Five identical toothed pulleys go into each robot arm, 4000 a year. They run on HTD belts, 5 mm pitch and 9 mm wide, with 20 teeth, at up to 5000 rpm and 2.9 N m peak, in both directions.

The shaft is Ø14 with a 5 mm key that stands 2 mm proud over about 10 mm. On one side the pulley bears on a shoulder or spacer, Ø17 to Ø22. On the other a Ø20 washer, 1.5 mm thick, clamps it with an end screw, directly or through the spacer; where it is direct, the washer's spigot, Ø13.9 by 1.7 mm, enters the bore. Pulley and washer together have 14.5 mm of length under the cover.

On each belt the two pulleys can be mounted facing opposite ways. It runs dry and indoors.

At 4000 a year, turning from 6061-T6 bar, with milled teeth and a broached keyway, needs no mould or die. The teeth stay bare aluminium, so their wear is to be tested.

Twenty teeth at 5 mm pitch give a Ø30.7 tip circle. The grooves flare by 6° and their tips are rounded to 0.5 mm, so that the belt runs in cleanly.

There is only one flange, Ø35.1 and 1.5 mm thick. The partner pulley faces the other way, so the pair holds the belt on both sides, and each piece is cut from one bar without a pressed-on ring. The toothed face is 10.5 mm wide for the 9 mm belt; the whole pulley is 12 mm long, 13.5 mm with its washer.

The keyway is 2.3 mm deep and lies under a groove, with 3.9 mm of metal left over its floor and 3.7 mm, the least, between its corners and the next grooves. The key presses with 2.9 / 0.007 = 410 N, about 41 MPa on the 5 mm between its round ends.

The model, in build123d:

```python
"""Pulley 20T."""

from math import acos, asin, atan2, cos, degrees, dist, pi, radians, sin
from build123d import *

def polar(radius, angle, centre=(0, 0)):
    return centre[0] + radius * cos(radians(angle)), centre[1] + radius * sin(radians(angle))


KEYS = {14: (5, 3, 2.3, 10), 8: (2, 1.2, 1, 6)}  # DIN 6885: size, depth in the shaft, depth in the hub, length on an input shaft
BORE_CHAMFER = 0.3
PROFILES = {5: (0.57, 3.2, 2.1, 9, 1.7, 10.5, 1.5, 2.2), 3: (0.38, 1.9, 1.2, 6, 1.2, 7, 1, 1.7)}
FLANKS = {5: (6, 0.5), 3: (8, 0.25)}  # the groove's flare in degrees, and the radius of the tooth's tip
PULLEYS = {"20-5M": (20, 5, 14), "32-5M": (32, 5, 38), "25-3M": (25, 3, 8), "40-3M": (40, 3, 25)}  # teeth, pitch, bore
PULLEY_HUBS = {"32-5M": (52, 10, 5, 8), "40-3M": (36, 7, 4, 6)}  # on the hollow shafts: diameter, length, set screw and its length
SET_SCREW_ANGLES = (0, 90)
UP, DOWN = (Align.CENTER, Align.CENTER, Align.MIN), (Align.CENTER, Align.CENTER, Align.MAX)


def level(z):
    return Plane.XY.offset(z)


def arcs_of(outline, inset=0):
    """Each arc of an outline as (centre, radius, first angle, last angle)."""
    arcs = [(x, y, r - inset) for x, y, r in outline]
    normals = [degrees(atan2(b[1] - a[1], b[0] - a[0]) - acos(round((a[2] - b[2]) / dist(a[:2], b[:2]), 12))) for a, b in zip(arcs, arcs[1:] + arcs[:1])]
    return [((x, y), r, first, first + (last - first) % 360 - 360 * (r < 0)) for (x, y, r), first, last in zip(arcs, normals[-1:] + normals, normals)]


def profile(outline, inset=0):
    ends = [[polar(r, angle, centre) for angle in (first, (first + last) / 2, last)] for centre, r, first, last in arcs_of(outline, inset)]
    edges = []
    for arc, following in zip(ends, ends[1:] + ends[:1]):
        edges.append(Edge.make_three_point_arc(*arc))
        if dist(arc[2], following[0]) > 1e-3:
            edges.append(Edge.make_line(arc[2], following[0]))
    return Face(Wire(edges))


def prism(outline, plane, start, end, inset=0):
    return Solid.extrude(plane.offset(start) * profile(outline, inset), plane.z_dir * (end - start))


def rods(plane, spots, diameter, start, end):
    return [Solid.make_cylinder(diameter / 2, abs(end - start), Plane(plane.from_local_coords((x, y, min(start, end))), plane.x_dir, plane.z_dir)) for x, y in spots]


def turned(points, plane=Plane.XY):
    """A solid of revolution about the plane's normal through points (diameter, height)."""
    return plane * Solid.revolve(Face(Wire.make_polygon([(d / 2, 0, z) for d, z in points])), 360, Axis.Z)


def cut(*solids):
    add(list(solids), mode=Mode.SUBTRACT)


def holes(plane, spots, diameter, start, end):
    cut(*rods(plane, spots, diameter, start, end))


ORIGIN = [(0, 0)]


def tip_radius(kind):
    teeth, pitch, _ = PULLEYS[kind]
    return round(teeth * pitch / (2 * pi) - PROFILES[pitch][0], 2)


def pulley_length(kind):
    return sum(PROFILES[PULLEYS[kind][1]][5:7])


def hub_length(kind):
    return PULLEY_HUBS[kind][1] if kind in PULLEY_HUBS else 0


def tooth_outline(kind):
    """HTD grooves, the first on +x: a rounded tip, the root between flared flanks, a rounded tip, and the land."""
    teeth, pitch, _ = PULLEYS[kind]
    (groove, depth), (flare, corner), tip = PROFILES[pitch][1:3], FLANKS[pitch], tip_radius(kind)
    root = tip - depth + groove / 2
    half = flare + degrees(asin((groove / 2 + corner - root * sin(radians(flare))) / (tip - corner)))
    return [arc for angle in (360 * k / teeth for k in range(teeth))
            for arc in ((*polar(tip - corner, angle - half), corner), (*polar(root, angle), -groove / 2), (*polar(tip - corner, angle + half), corner), (0, 0, tip))]


def hub_keyway(bore, start, end):
    size, _, depth, _ = KEYS[bore]
    with Locations((0, 0, start)):
        Box(bore / 2 + depth, size, end - start, align=(Align.MIN, Align.CENTER, Align.MIN), mode=Mode.SUBTRACT)


def set_screw_planes(kind):
    """Each one's normal runs out along a set screw, from the pulley's axis."""
    return [Plane((0, 0, -hub_length(kind) / 2), (0, 0, 1), (*polar(1, -angle), 0)) for angle in SET_SCREW_ANGLES]


kind = "20-5M"

_, pitch, bore = PULLEYS[kind]
(flange, rise), tip, length = PROFILES[pitch][6:], tip_radius(kind), pulley_length(kind)
with BuildPart() as wheel:
    Cylinder(tip + rise, flange, align=UP)
    add(prism(tooth_outline(kind), level(0), flange, length))
    if kind in PULLEY_HUBS:
        hub, _, size, _ = PULLEY_HUBS[kind]
        Cylinder(hub / 2, hub_length(kind), align=DOWN)
        for plane in set_screw_planes(kind):
            holes(plane, ORIGIN, size, 0, hub / 2)
    else:
        hub_keyway(bore, 0, length)
    cut(turned([(0, length), (bore + 2 * BORE_CHAMFER, length), (bore, length - BORE_CHAMFER), (bore, -hub_length(kind)), (0, -hub_length(kind))]))

result = wheel.part
```
